At the tail of a food plant's pouch conveyor, one of these at each end of the roller's fixed 17 mm axle lets the belt be tensioned. Measured from the axle's centre, the axle must move 30 mm inward and 15 mm outward; an M8 x 80 set screw pushes on a cross tie whose face is 97.5 mm inward and spans 3 to 28 mm above the axle, and is turned with a key from the conveyor's outer end, while a 12 mm safety bar that travels with the axle sits 34.6 mm inward and 20 mm below. There is 22 mm between the roller's end and the side plate, of which a spacer beside the roller takes 1.5 mm, a sheet lies 28 mm above the axle from 63 mm inward on, the belt pulls inward with about 650 N a side, it gets wiped down, paint is not allowed, and 48 are needed a year.

One block holds axle, bar and screw, so the bar moves with the axle. It is sawn from cold-drawn 304 flat bar, 75 x 57 x 20 mm, then drilled and tapped; nothing about it needs milling. Hot-rolled bar may be 0.5 mm too thick, which is all the play there is beside the spacer.

The axle's hole is 17.2 mm and the bar's 12.2 mm. The screw runs 16 mm above the axle, near the middle of the tie's face. Its M8 thread is 24 mm deep at the inner end. From there a 9 mm hole runs through to the outer end, so a key reaches the screw. Between that hole and the axle's, 2.9 mm of steel remains.

The block reaches 60 mm inward, which leaves 7.5 mm to the tie with the axle fully in. With it fully out, the 80 mm screw still fills the whole thread. The top is 27 mm above the axle and passes under the sheet.

The block is free to turn on the axle, and the screw pushes 16 mm above it, which at 650 N makes 10.4 N m. Against a plain tie only friction would hold that: if the screw's tip slipped 8 mm up the tie, to the sheet, the bar would rise 3 mm and its 4 mm gap to the belt would open to 7 mm. So the tie's designer is asked for a flat-bottomed seat for each screw's tip, 8.5 mm wide and 2 mm deep, its middle 16 mm above the axle and 10.25 mm from the side plate. In it the tip can rise only 0.25 mm, and the bar 0.1 mm. With the tip 2 mm deeper and the axle fully out, the screw still fills the thread, with 1.5 mm to spare.

The model, in build123d:

```python
"""Take-up block."""

from functools import cache
from build123d import *

CLEARANCE = {3: 3.4, 4: 4.5, 5: 5.5, 6: 6.6, 8: 9, 10: 11, 12: 13.5, 16: 16.5}
ROLLER = 60
AXLE = 17
TAKE_UP_BLOCK = (75, 57, 20)
JACK_UP = 16  # the seats asked for in the cross tie, for the screws' tips, are at this height too
JACK_THREAD = 24
NIP_BAR, NIP_AT = 12, (-34.6, -20)  # fills the tail roller's nip to 4
X = Vector(1, 0, 0)
Z = Vector(0, 0, 1)
HIGH = (Align.CENTER, Align.CENTER, Align.MAX)


def facing(point, z, x=None):
    """A place at point whose z axis looks along z."""
    return Location(Plane(point, x_dir=x, z_dir=z))


def holes(d, depth, points, out=Z, lead_in=0):
    """Holes in the part being built, from points on a face that looks along out."""
    with Locations(*[facing(p, out) for p in points]):
        Cylinder(d / 2, depth, align=HIGH, mode=Mode.SUBTRACT)
        if lead_in:
            Cone(d / 2, d / 2 + lead_in, lead_in, align=HIGH, mode=Mode.SUBTRACT)


def block(x0, x1, y0, y1, z0, z1, mode=Mode.ADD):
    """A box in the part being built, from its faces."""
    with Locations(((x0 + x1) / 2, (y0 + y1) / 2, (z0 + z1) / 2)):
        Box(abs(x1 - x0), abs(y1 - y0), abs(z1 - z0), mode=mode)


@cache
def make_take_up_block():
    """The axle's centre is the origin; x points to the conveyor's outer end, y up. The jack screw pushes on the cross tie, and is turned from the outer end with a straight key; a screw through the side plate into the axle's end then locks the axle."""
    length, height, t = TAKE_UP_BLOCK
    with BuildPart() as slider:
        block(15 - length, 15, -ROLLER / 2, height - ROLLER / 2, -t / 2, t / 2)
        holes(AXLE + 0.2, t, [(0, 0, t / 2)])
        holes(NIP_BAR + 0.2, t, [(*NIP_AT, t / 2)])
        holes(8, JACK_THREAD, [(15 - length, JACK_UP, 0)], -X)
        holes(CLEARANCE[8], length - JACK_THREAD, [(15, JACK_UP, 0)], X)
    return slider.part


result = make_take_up_block()
```
